- Drives the waist of an industrial robot from a servo motor.
- Datum: the motor's mounting face, with depths along its shaft.
- Shaft: 22 mm, from a shoulder at 6 to its end at 45, with a 6 mm key and an M6 thread in the end. A washer 28 across and 2.5 thick and an M6 cap screw go there.
- Mating gear: 70 teeth, module 2, 20 degrees, from depth 37 to 53. The axes are 93 mm apart.
- Room: a grease pocket 58 mm across and 57 deep.
- Torque 18 N m at peak, in both directions, at up to about 3,100 rpm, two shifts a day.
- Little backlash, since it shows at the tool.
- 800 a year.

A centre distance of 93 mm at module 2 leaves 93 − 70 = 23 teeth. The peak of 18 N m puts 18 / 0.023 = 780 N on them. Over the 16 mm of meshing width that bends a tooth with about 75 MPa. Wear matters more than strength here, so the pinion is 16MnCr5, hobbed and case-hardened, with its bore ground afterwards.

The teeth are 18 mm wide and overlap the gear by 1 mm at each end. They are thinned by 0.06 mm for backlash. A 36 mm hub carries the keyed bore up to the shaft's shoulder.

At the free end a recess 30 across and 8.5 deep takes the washer and the screw's head, 2.5 + 6 mm. Its floor lies 0.5 mm beyond the shaft's end, so the washer clamps the pinion and not the shaft.

The part in FreeCAD (millimetres):

```python
"""Waist pinion. z = 0 is its free end, 54 mm from the motor's mounting face, and z runs toward the motor."""

import math

import FreeCAD as App
import Part
from FreeCAD import Vector

LEAD_IN = 0.5
GEAR_MODULE = 2
PINION_TEETH = 23
GEAR_Z = 168
GEAR_W = 18
BACKLASH = 0.06  # off each gear's teeth
J1_MOTOR_Z = 222
MOTOR_PILOT_H = 5
MOTOR_SHAFT = 22
MOTOR_KEY = 6
Z = Vector(0, 0, 1)


def stepped(z, *steps, inside=False):
    """A turned outline (radius, height) from z upward through steps (diameter, to height), its sharp edges chamfered."""
    way, points = -1 if inside else 1, []
    for k, (d, top) in enumerate(steps):
        r = d / 2
        free_below, free_above = (not 0 <= j < len(steps) or way * (d - steps[j][0]) > 3 * LEAD_IN for j in (k - 1, k + 1))
        points += [(r - way * LEAD_IN, z), (r, z + LEAD_IN)] if free_below else [(r, z)]
        points += [(r, top - LEAD_IN), (r - way * LEAD_IN, top)] if free_above else [(r, top)]
        z = top
    return points


def turned(outside, inside):
    """Revolves the section between two outlines (radius, height)."""
    # The section lies on -x, so that the seam falls in a gap between teeth
    points = [Vector(-r, 0, z) for r, z in outside + inside[::-1]]
    section = Part.Face(Part.makePolygon(points + points[:1]))
    return section.revolve(Vector(0, 0, 0), Z, 360)


def gear_outline(teeth):
    """Involute teeth of 20 degrees, one of them on +x."""
    pitch = GEAR_MODULE * teeth / 2
    base, root, tip = pitch * math.cos(math.radians(20)), pitch - 1.25 * GEAR_MODULE, pitch + GEAR_MODULE
    middle = (base + tip) / 2

    def flank(r, k, side):
        rolled = [math.tan(a) - a for a in (math.radians(20), math.acos(min(base / r, 1)))]
        angle = 2 * math.pi * k / teeth + side * ((math.pi * GEAR_MODULE / 2 - BACKLASH) / (2 * pitch) + rolled[0] - rolled[1])
        return Vector(r * math.cos(angle), r * math.sin(angle), 0)

    edges = []
    for k in range(teeth):
        edges += [
            Part.LineSegment(flank(root, k, -1), flank(base, k, -1)).toShape(),
            Part.Arc(flank(base, k, -1), flank(middle, k, -1), flank(tip, k, -1)).toShape(),
            Part.Arc(flank(tip, k, -1), flank(tip, k, 0), flank(tip, k, 1)).toShape(),
            Part.Arc(flank(tip, k, 1), flank(middle, k, 1), flank(base, k, 1)).toShape(),
            Part.LineSegment(flank(base, k, 1), flank(root, k, 1)).toShape(),
            Part.Arc(flank(root, k, 1), flank(root, k + 0.5, 0), flank(root, k + 1, -1)).toShape(),
        ]
    return Part.Face(Part.Wire(edges))


KEYWAY_TOP = MOTOR_SHAFT / 2 + 2.8  # DIN 6885: from the axis to the floor of the hub's keyway
PINION_L, PINION_SEAT = J1_MOTOR_Z - MOTOR_PILOT_H - 1 - GEAR_Z, 8.5

pinion = turned(
    stepped(0, (GEAR_MODULE * (PINION_TEETH + 2), GEAR_W), (36, PINION_L)),
    stepped(0, (30, PINION_SEAT), (MOTOR_SHAFT, PINION_L), inside=True),
)
pinion = pinion.common(gear_outline(PINION_TEETH).extrude(Z * PINION_L))
keyway = Part.makeBox(KEYWAY_TOP, MOTOR_KEY, PINION_L, Vector(0, -MOTOR_KEY / 2, 0))
pinion = pinion.cut(keyway).removeSplitter()

result = pinion
Part.show(result)
```
